A cable plug is held in its port by two side flaps. This part lifts both flaps when a hand tab is pulled. Datum: x forward from the plug's shoulder, y from centre, z up from its underside (mm).

- Housing: flanks y ±9.175; side channels to y ±8.6, z 0.95–7.05, deepening over x 10–13 to y ±7.65; block top z 11.8, rear face x −18.6.
- Flaps drop in behind shoulders at x 18.6, to y ±8.1. Lift them to within 0.1 of the flank in a 2 mm rearward stroke; a bevel on the shoulders, 0.4 deep and 0.8 long, frees them from there.
- Ahead of the shoulders: slots z 2.7–5.3 to x 22.95, with their floor at y ±7.65, and at ±7.85 from x 19.75 on; then side walls, inner face y ±8.39; a card lies below z 3.3.
- End stops: pocket ends at x −0.6, at the channel's upper and lower edges. These pockets reach in to y ±7.6; another, from the rear face to x −13.85 and below z 5.3, to y ±7.9.
- Two Ø1.7 springs, y ±6.9, z 5.3, push forward from x −10.4 with up to 10.2 N together. Slots in the channel floors, x −13.8 to −9.65 and z 4.55–6.05, open to them.
- The tab, moulded on behind x −25 at z 6–11.9, pulls with 50 N.
- The sleeved cable leaves the rear face within y ±6.8, z 0.5–10.1.
- Yearly need: 100,000, indoors.

Only a thin, springy part fits the channels, so this is hard 301 stainless strip, 0.3 mm thick, from a progressive die. Bends have a 1.2 mm inside radius, which hard strip needs, and reliefs separate the tabs from the arm.

A bridge behind the housing joins two arms. Each arm dips inward to leave room for the flap, then rises to a crest 0.025 mm under the flank, with its outer face at y ±9.15. At full stroke the crest stands at the shoulder. There the flap presses it in by 0.05 mm, until the toe rests on the slot's floor: 0.025 + 0.05 = 0.075 mm under the flank, within the 0.1 mm. A crest 0.05 mm lower would miss that by 0.025 mm. The toe beyond it stays behind the side wall, by 0.85 mm at least, and keeps the arm in.

Three bent-in tabs guide each arm. The front two start at x = 1.4 and meet the pocket ends after 2 mm. The loaded length narrows there to 2.4 mm: 25/(2.4 × 0.3) = 35 MPa in plain tension. Bends see more, so the part needs a pull test.

A tang bent from a window takes each spring. Four slotted lugs, stepped in by 0.6 mm, anchor the tab.

The part in CadQuery (millimetres):

```python
"""Slider."""

import math
import cadquery as cq

WIDTH = 18.35
TIP = 58.3
STOP = TIP - 10.1  # QSFP-DD forward stop face
LATCH = STOP - 29.6  # QSFP-DD latch shoulders
SPLIT = 5.3  # height of the springs and their tangs
REAR = -18.6
BLOCK_TOP = 11.8
SHEET = 0.3
BEND_R = 4 * SHEET  # rounder bends, which hard strip needs
ARM_Y, ARM_Z, ARM_END, ARM_CORNER, ARM_HEEL = 8.85, (1.1, 6.9), LATCH - 0.4, 1, (-21.6, 3.8)  # y is the middle of the sheet
BRIDGE_X, BRIDGE_Z, LEG_TOP = (-23, REAR), BLOCK_TOP - SHEET / 2, BLOCK_TOP - SHEET - BEND_R
LUG_Z, LUG_STEP, LUG_STEP_X, TOP_LUG_Y = (6.8, 10.2), 0.6, (-24.6, -23.4), (2, 7)
LUG_END, LUG_SLOT, LUG_SLOT_X, LUG_RIM = -28.2, 1.4, -26.6, 0.8  # the tab is moulded through a slot in each lug
SIDE_SLOT, TOP_SLOT = [high - low - 2 * LUG_RIM for low, high in (LUG_Z, TOP_LUG_Y)]
LUG_PATH = [(LUG_END, -LUG_STEP), (LUG_STEP_X[0], -LUG_STEP), (LUG_STEP_X[1], 0)]  # each lug steps in behind the bridge
TOP_LUG_PATH = [(x, BRIDGE_Z + step) for x, step in [*LUG_PATH, (BRIDGE_X[0], 0)]]
DIP_Y, DIP_X = 7.95, (12, 15)  # room for the cage's latch flap
RAMP_X, CREST_Y, FINGER_Z = (18.8, 20.2, 21.4, 22.6), 9, (2.9, 5.1)  # the ramp that lifts the flap
TOE_X, TOE_Y, TOE_Z = (23.4, 24.2, 25.8), 8.05, 3.6  # the arm's toe slides behind the side wall, which keeps the arm in
ARM_PATH = [*[(x, ARM_Y + step) for x, step in LUG_PATH], (DIP_X[0], ARM_Y), (DIP_X[1], DIP_Y),
            (RAMP_X[0], DIP_Y), (RAMP_X[1], CREST_Y), (RAMP_X[2], CREST_Y), (RAMP_X[3], TOE_Y), (TOE_X[2], TOE_Y)]
ARM_OUTLINE = [(BRIDGE_X[0], LEG_TOP), (BRIDGE_X[0], LUG_Z[1]), (LUG_END, LUG_Z[1]), (LUG_END, LUG_Z[0]), (BRIDGE_X[0], LUG_Z[0]),
               ARM_HEEL, (REAR, ARM_Z[0]), (ARM_END - ARM_CORNER, ARM_Z[0]), (ARM_END, ARM_Z[0] + ARM_CORNER), (ARM_END, FINGER_Z[0]),
               (TOE_X[0], FINGER_Z[0]), (TOE_X[1], TOE_Z), (TOE_X[2], TOE_Z), (TOE_X[2], FINGER_Z[1]), (ARM_END, FINGER_Z[1]),
               (ARM_END, ARM_Z[1] - ARM_CORNER), (ARM_END - ARM_CORNER, ARM_Z[1]), (REAR, ARM_Z[1]), (REAR, LEG_TOP)]
GUIDE_X, GUIDE_ANGLE, GUIDE_LENGTH, GUIDE_ROOT, GUIDE_FLAT = (-16.3, 1.4), (45, 60), 2, 1.5, 0.4  # rear and front tabs
GUIDES = [(GUIDE_X[k], GUIDE_ANGLE[k], ARM_Z[inward < 0], inward) for k, inward in ((0, 1), (1, 1), (1, -1))]  # rear end, angle, edge of the arm, way into it
RELIEF, RELIEF_PAST = 0.45, 0.2  # beside a bend, and past its start
TANG_X, TANG_Y, TANG_HEIGHT = -10.4, 6.1, 1.2  # the spring tang's rear face and its tip
WINDOW_X = (TANG_X - BEND_R - RELIEF_PAST, -7.4)


def across(x):
    """The plane square to a plug's axis."""
    return cq.Workplane("YZ", origin=(x, 0, 0))


def bent_strip(plane, path, width):
    """Slider stock bent along a path through its middle."""
    points = [cq.Vector(*point) for point in path]
    ways = [(end - start).normalized() for start, end in zip(points, points[1:])]
    sides = [cq.Vector(-way.y, way.x) * (SHEET / 2) for way in ways]

    # The path's ends and the two ends of each bend, with the way to the sheet's face
    stations = [(points[0], sides[0])]
    for k, corner in enumerate(points[1:-1]):
        setback = (BEND_R + SHEET / 2) * math.tan(ways[k].getAngle(ways[k + 1]) / 2)
        stations.append((corner - ways[k] * setback, sides[k]))
        stations.append((corner + ways[k + 1] * setback, sides[k + 1]))
    stations.append((points[-1], sides[-1]))

    left = [point + side for point, side in stations]
    right = [point - side for point, side in reversed(stations)]
    strip = plane.moveTo(right[-1].x, right[-1].y)
    for face in (left, right):
        strip = strip.lineTo(face[0].x, face[0].y)
        for start, end in zip(face[1:-1:2], face[2:-1:2]):
            strip = strip.lineTo(start.x, start.y).tangentArcPoint((end.x, end.y), relative=False)
        strip = strip.lineTo(face[-1].x, face[-1].y)
    return strip.close().extrude(width)


def guide_path(angle, edge, inward):
    """A guide tab seen along the arm, from its relief's floor to its tip."""
    turn = math.radians(angle)
    setback = (BEND_R + SHEET / 2) * math.tan(turn / 2)
    knee, length = edge + inward * (GUIDE_ROOT - setback), setback + GUIDE_FLAT
    return [(ARM_Y, edge + inward * (GUIDE_ROOT + RELIEF_PAST)), (ARM_Y, knee), (ARM_Y - length * math.sin(turn), knee - inward * length * math.cos(turn))]


tang = TANG_X + SHEET / 2

# One arm, with its side lug, window and reliefs
outline = cq.Workplane("XZ").polyline(ARM_OUTLINE).close().extrude(-WIDTH)
lug_slot = (
    cq.Workplane("XZ")
    .pushPoints([(LUG_SLOT_X, sum(LUG_Z) / 2)])
    .slot2D(SIDE_SLOT, LUG_SLOT, 90)
    .extrude(-WIDTH)
)
window = (
    cq.Workplane("XZ")
    .pushPoints([(sum(WINDOW_X) / 2, SPLIT)])
    .rect(WINDOW_X[1] - WINDOW_X[0], TANG_HEIGHT + 2 * RELIEF)
    .extrude(-WIDTH)
    .edges("|Y")
    .fillet(SHEET / 2)
)
reliefs = (
    cq.Workplane("XZ")
    .pushPoints([(x + GUIDE_LENGTH / 2, edge) for x, _, edge, _ in GUIDES])
    .rect(GUIDE_LENGTH + 2 * RELIEF, 2 * (GUIDE_ROOT + RELIEF_PAST))
    .extrude(-WIDTH)
    .edges("|Y")
    .fillet(SHEET / 2)
)
slider = bent_strip(cq.Workplane("XY"), ARM_PATH, BLOCK_TOP).intersect(outline).cut(lug_slot).cut(window).cut(reliefs)

# Guide tabs and spring tang
for x, *guide in GUIDES:
    slider = slider.union(bent_strip(across(x), guide_path(*guide), GUIDE_LENGTH))
slider = slider.union(
    bent_strip(
        cq.Workplane("XY", origin=(0, 0, SPLIT - TANG_HEIGHT / 2)),
        [(WINDOW_X[0], ARM_Y), (tang, ARM_Y), (tang, TANG_Y)],
        TANG_HEIGHT,
    )
)

# Half of the bridge, with its top lug
bridge = bent_strip(across(BRIDGE_X[0]), [(ARM_Y, LUG_Z[1]), (ARM_Y, BRIDGE_Z), (0, BRIDGE_Z)], BRIDGE_X[1] - BRIDGE_X[0])
top_lug = bent_strip(cq.Workplane("XZ", origin=(0, TOP_LUG_Y[1], 0)), TOP_LUG_PATH, TOP_LUG_Y[1] - TOP_LUG_Y[0])
top_slot = (
    cq.Workplane("XY", origin=(LUG_SLOT_X, sum(TOP_LUG_Y) / 2, BRIDGE_Z - LUG_STEP))
    .slot2D(TOP_SLOT, LUG_SLOT, 90)
    .extrude(SHEET, both=True)
)
slider = slider.union(bridge).union(top_lug).cut(top_slot)

result = slider.mirror("XZ", union=True)
```
